When power fails, a robot wrist's motor shaft must be caught and stopped. A pin rises beside the shaft and blocks this part, which then slips on the shaft so that the gear is spared.

- Shaft: Ø14.96 mm, up to 3,030 rpm in either direction.
- The part is clamped between two bronze washers, Ø15.1 to Ø21, by a 90 N spring. It has to slip at 0.3 N m; expect a friction of 0.185.
- Pin: axis 19.5 mm from the shaft's, shank just under Ø4, with a Ø7.6 collar 2.5 mm high. Measured from the upper face of the lower washer, the collar's top is at −0.5 mm when released and +2 mm when raised.
- Other fixed parts begin at a radius of 19 mm.
- The joint may sag by no more than 1° before it is caught; the gear ratio is 101.
- 6,000 a year.

The part has to take a blow from the pin and offer the washers two flat, hard faces. Hardened spring steel strip does both, and a laser cuts the outline in one pass.

Four spokes mean the shaft turns 90° at most before one meets the pin, or 0.9° at the joint. More spokes would shorten that, but would leave the collar less time to rise between them at speed.

The spokes end at a radius of 17.1 mm. They overlap the collar by 1.4 mm and still pass the pin's shank by almost 0.5 mm. At 1.5 mm thick, the star lies fully within the raised collar's height and clears the lowered one by 0.5 mm.

A Ø24 hub covers the washers. Slip torque is 90 N × 0.185 × 2 × 9 mm = 0.3 N m, which puts about 19 N on a spoke 4.5 mm wide. That is little; the blow at 5 m/s is what matters, so the inner corners have a 2 mm radius.

The model, in CadQuery:

```python
"""Small brake star."""

import math
import cadquery as cq

nose_r = 7.5
pin_r = 19.5
STAR = 1.5
PIN_D = 4

arm = (
    cq.Workplane("XY")
    .box(2 * pin_r - PIN_D - 0.8, 4.5, STAR, centered=(True, True, False))
    .edges("|Z")
    .fillet(1)
)

piece = (
    cq.Workplane("XY")
    .circle(nose_r + 4.5)
    .extrude(STAR)
    .union(arm)
    .union(arm.rotate((0, 0, 0), (0, 0, 1), 90))
)

# inner corners between the arms and the hub
piece = (
    piece.edges("|Z")
    .filter(lambda e: math.hypot(e.Center().x, e.Center().y) < nose_r + 5)
    .fillet(2)
)

result = piece.cut(cq.Workplane("XY").circle(nose_r + 0.15).extrude(STAR))
```
